A small gear pump drives the oil in our prosthetic hand. Design the body between its gear housing and its motor, both 21 mm in diameter; 20 a year.

Datum: the housing's flat face on the shaft axis, z toward the motor, whose face is at z = 10. The gears run against your face.
- Drive gear: its journal reaches z = 6.6, in a bush 3.52 mm outside and 3 mm long.
- Both gears: 5.6 mm in diameter, one on the shaft axis and one on the pin at y = 4.8.
- Pins: 2.5 mm, standing 3 mm out of the housing at y = 4.8 and y = -7.5.
- Suction chamber: ends in a half-round of 1.6 mm radius at x = 2.9, y = 2.8.
- Motor: a 6 mm pilot, 0.8 mm long, and a 2 mm shaft with a 6 × 2 mm lip seal, which must see suction only.
- Two M1.6 screws pass through at x = ±7.8 into the motor.
- An M3 hose nipple enters from -x.

Inside the joint, pressure reaches 8 bar.

Nearly everything lies round the shaft, so the block is turned and bored from 6061 bar. The joint face and side port are then milled, and the outside is anodised.

From the housing side, the bush is pressed onto a ledge and stops 0.05 mm below the face, so the gear can't rub on it. From the motor side, a 6 mm bore 2.9 mm deep takes lip seal and pilot. Between them lies a 5.2 mm room for the coupling.

One straight drilling at z = 5, y = 3.6 does two jobs. It meets the 2.4 mm duct from the suction chamber, and it cuts into the coupling room, which keeps that room at suction pressure.

An O-ring groove, 1.3 wide and 0.75 deep, surrounds both gears and passes inside the screws. At 8 bar the joint is pushed apart with π/4 × 12.5² × 0.8 = 98 N, shared by two screws. The pin holes are 2.53 mm for easy assembly.

The part in OpenSCAD (millimetres):

```openscad
// Port block. The housing's flat face, z = 0 in the brief, lies at z = 47 here, and the motor's face at z = 57.

$fn = 96;
eps = 0.01;

PORT = 3;
PORT_DRILL = 2.5;
PUMP_D = 21;
BLOCK_AT = 47;
MOTOR_AT = 57;
SUCTION_PORT = [3.6, 52];
PUMP_PORT_FACE = 8.4;
PUMP_SPOT_D = 4.8;
PUMP_PORT_TAP = 4.7;
MODULE = 0.4;
TEETH = 12;
GEAR_SPAN = MODULE * TEETH;
DUCT_D = 2.4;
DUCT_X = 3.1;
DUCT_Y = 3.1;
PUMP_RING = [11.5, 1];
PUMP_GROOVE_W = 1.3;
PUMP_GROOVE_DEPTH = 0.75;
PUMP_SCREW_X = 7.8;
PUMP_SCREW_CLEAR = 1.8;
PUMP_BORE = 2.53;
PUMP_BUSH_SEAT = 3.5;
PUMP_BUSH_L = 3;
// the bush bottoms on a ledge, just under the gears' running face
BUSH_SINK = 0.05;
BUSH_LEDGE = 0.6;
BUSH_RELIEF_D = 2.7;
IDLER_PIN_L = 14;
IDLER_PIN_AT = 36;
DOWEL_L = 6;
DOWEL_Y = -7.5;
SEAL_D = 6;
SEAL_T = 2;
PILOT_T = 0.8;
COUPLING_D = 5.2;  // this room opens into the suction port, so that the lip seal bears no pressure
SEAL_SEAT = SEAL_T + PILOT_T + 0.1;

SUCTION_DEPTH = PUMP_PORT_FACE + DUCT_X;
SUCTION_DUCT = SUCTION_PORT[1] - BLOCK_AT + 0.5;
IDLER_SEAT_DEPTH = IDLER_PIN_AT + IDLER_PIN_L - BLOCK_AT + 0.6;
BUSH_DEPTH = BUSH_SINK + PUMP_BUSH_L;
DOWEL_DEPTH = DOWEL_L / 2 + 0.6;
BLOCK_L = MOTOR_AT - BLOCK_AT;
COUPLING_DEPTH = BLOCK_L - BUSH_DEPTH - BUSH_LEDGE;

// A blind hole down from z = 0 with the drill's point, and its thread at the major diameter.
module drilled(d, depth, thread = 0, tapped = 0) {
    mouth = thread > 0
        ? [[thread / 2, eps], [thread / 2, -tapped], [d / 2, -tapped]]
        : [[d / 2, eps]];
    rotate_extrude()
        polygon(concat([[0, eps]], mouth, [[d / 2, -depth], [0, -depth - d / 2 / tan(59)]]));
}

module pump_port(spot) {
    translate([-PUMP_PORT_FACE, spot[0], spot[1]])
        rotate([0, -90, 0])
            children();
}

module port_cut(depth) {
    drilled(PORT_DRILL, depth, PORT, PUMP_PORT_TAP);
    cylinder(d = PUMP_SPOT_D, h = PUMP_D / 4);
}

module shaft_cut() {
    translate([0, 0, BLOCK_AT - eps])
        cylinder(d = BUSH_RELIEF_D, h = BLOCK_L + 2 * eps);
    translate([0, 0, MOTOR_AT - SEAL_SEAT])
        cylinder(d = SEAL_D, h = SEAL_SEAT + eps);
    translate([0, 0, MOTOR_AT - COUPLING_DEPTH])
        cylinder(d = COUPLING_D, h = COUPLING_DEPTH + eps);
    translate([0, 0, BLOCK_AT - eps])
        cylinder(d = PUMP_BUSH_SEAT, h = BUSH_DEPTH + eps);
}

module ring_groove() {
    translate([0, GEAR_SPAN / 2, BLOCK_AT - eps])
        linear_extrude(PUMP_GROOVE_DEPTH + eps)
            difference() {
                circle(d = PUMP_RING[0] + PUMP_RING[1] + PUMP_GROOVE_W);
                circle(d = PUMP_RING[0] + PUMP_RING[1] - PUMP_GROOVE_W);
            }
}

difference() {
    translate([0, 0, BLOCK_AT])
        cylinder(d = PUMP_D, h = BLOCK_L);

    shaft_cut();
    ring_groove();

    for (hole = [
        [0, GEAR_SPAN, PUMP_BORE, IDLER_SEAT_DEPTH],
        [0, DOWEL_Y, PUMP_BORE, DOWEL_DEPTH],
        [DUCT_X, DUCT_Y, DUCT_D, SUCTION_DUCT]
    ])
        translate([hole[0], hole[1], BLOCK_AT])
            rotate([180, 0, 0])
                drilled(hole[2], hole[3]);

    for (x = [-PUMP_SCREW_X, PUMP_SCREW_X])
        translate([x, 0, BLOCK_AT - eps])
            cylinder(d = PUMP_SCREW_CLEAR, h = BLOCK_L + 2 * eps);

    pump_port(SUCTION_PORT)
        port_cut(SUCTION_DEPTH);
}
```
